Rubber tracks carry a drainage robot through gritty floodwater. Design the wheel that runs on the track's inner face, beside its guide horns.

Widths count outward from the track's middle plane.

- Horns reach out to 28 mm; the running face is flat to 75 mm.
- The axle's centre is 64.5 mm from the running face, and the rubber yields about 0.5 mm.
- Bearing: 47 mm outside, from 40 to 60.6 mm; its outer ring turns with the wheel.
- Mud seal: 40 mm outside, 7 mm wide, inboard of the bearing.
- Hub cap: 78 mm flange, 4 mm thick, seated at 62 mm. It has a 46.8 mm spigot that holds the bearing, an O-ring of 47 × 1.5 mm round it, and three M5 × 12 screws on a 62 mm circle.
- Load: 2.2 kN radial, 0.5 kN sideways.
- 1,920 a year.

Everything here is round and the bearing seat must be true to the rim, so the wheel is turned from a sawn C45 slug. C45 resists grit better than mild steel.

The diameter is 130 mm: 64.5 mm plus the rubber's give. The rim is 34 mm wide and starts at 32 mm, 4 mm clear of the horns.

From the inboard face, a 40 mm bore 8 mm deep holds the seal, and its step stops the bearing. The seat is 46.98 mm, a light press fit for the turning outer ring. At its mouth a 51 mm step, 1.15 mm deep, squeezes the 1.5 mm O-ring by 0.35 mm.

The outer face is dished 4 mm, so the cap's flange lies level with the rim. The three M5 threads are 11 mm deep for 8 mm of screw. The wheel is powder coated with its whole bore, the O-ring's step, the cap's seat and the threads masked, since powder would spoil their fits.

CAD program (build123d, mm):

```python
"""Road wheel. z = 0 is its inboard face, 32 mm from the track's middle plane; z points outward."""

import math
from build123d import *

UNC = 11.11  # 7/16-14 UNC
PITCH = {3: 0.5, 4: 0.7, 5: 0.8, 6: 1, 8: 1.25, 10: 1.5, UNC: 1.814, 12: 1.75, 16: 2}
WHEEL_R = 65
WHEEL_W = 34
WHEEL_DISH = 4
WHEEL_RIM = 8
BEARING_OD = 47
BEARING_W = 20.6
BEARING_SEAT = BEARING_OD - 0.02  # N7
BEARING_AT = 8
SHOULDER_D = 40
CAP_RING_SEAT = (51, 1.15)
WHEEL_FACE = WHEEL_W - WHEEL_DISH
CAP_PCD = 62


def turn(degrees):
    return math.cos(math.radians(degrees)), math.sin(math.radians(degrees))


def ring(count, pcd, start=0):
    return [tuple(pcd / 2 * c for c in turn(start + 360 * k / count)) for k in range(count)]


WHEEL_OUTSIDE = [(WHEEL_R - 1, 0), (WHEEL_R, 1), (WHEEL_R, WHEEL_W - 1), (WHEEL_R - 1, WHEEL_W)]
WHEEL_INSIDE = [(SHOULDER_D / 2 + 0.5, 0), (SHOULDER_D / 2, 0.5), (SHOULDER_D / 2, BEARING_AT), (BEARING_SEAT / 2, BEARING_AT), (BEARING_SEAT / 2, BEARING_AT + BEARING_W),
                (BEARING_OD / 2 + 0.3, WHEEL_FACE - CAP_RING_SEAT[1]), (CAP_RING_SEAT[0] / 2, WHEEL_FACE - CAP_RING_SEAT[1]), (CAP_RING_SEAT[0] / 2, WHEEL_FACE),
                (WHEEL_R - WHEEL_RIM - 2, WHEEL_FACE), (WHEEL_R - WHEEL_RIM, WHEEL_W)]
CUT = Mode.SUBTRACT


def outline(corners, plane=Plane.XY):
    with BuildSketch(plane) as sketch:
        Polygon(*corners, align=None)
    return sketch.sketch


def half_section(outside, inside=None):
    """The section to revolve about z: up the outside and back down the bore."""
    bore = list(inside or [(0, outside[0][1]), (0, outside[-1][1])])
    if inside and bore[-1][1] < outside[-1][1]:
        bore.append((0, outside[-1][1]))
    if inside and bore[0][1] > outside[0][1]:
        bore.insert(0, (0, outside[0][1]))
    return outline([*outside, *bore[::-1]], Plane.XZ)


def tapped(d, depth):
    """A blind tapped hole into a face at z = 0, with the tap drill's run-out and point."""
    core, end = (d - PITCH[d]) / 2, depth + 3 * PITCH[d]
    with BuildPart() as hole:
        revolve(half_section([(core, -end), (core, -depth), (d / 2, -depth), (d / 2, 0)], [(0, -end - 0.6 * core), (0, 0)]), Axis.Z)
    return hole.part


with BuildPart() as wheel:
    revolve(half_section(WHEEL_OUTSIDE, WHEEL_INSIDE), Axis.Z)
    with Locations(*[(*p, WHEEL_FACE) for p in ring(3, CAP_PCD)]):
        add(tapped(5, 11), mode=CUT)

result = wheel.part
```
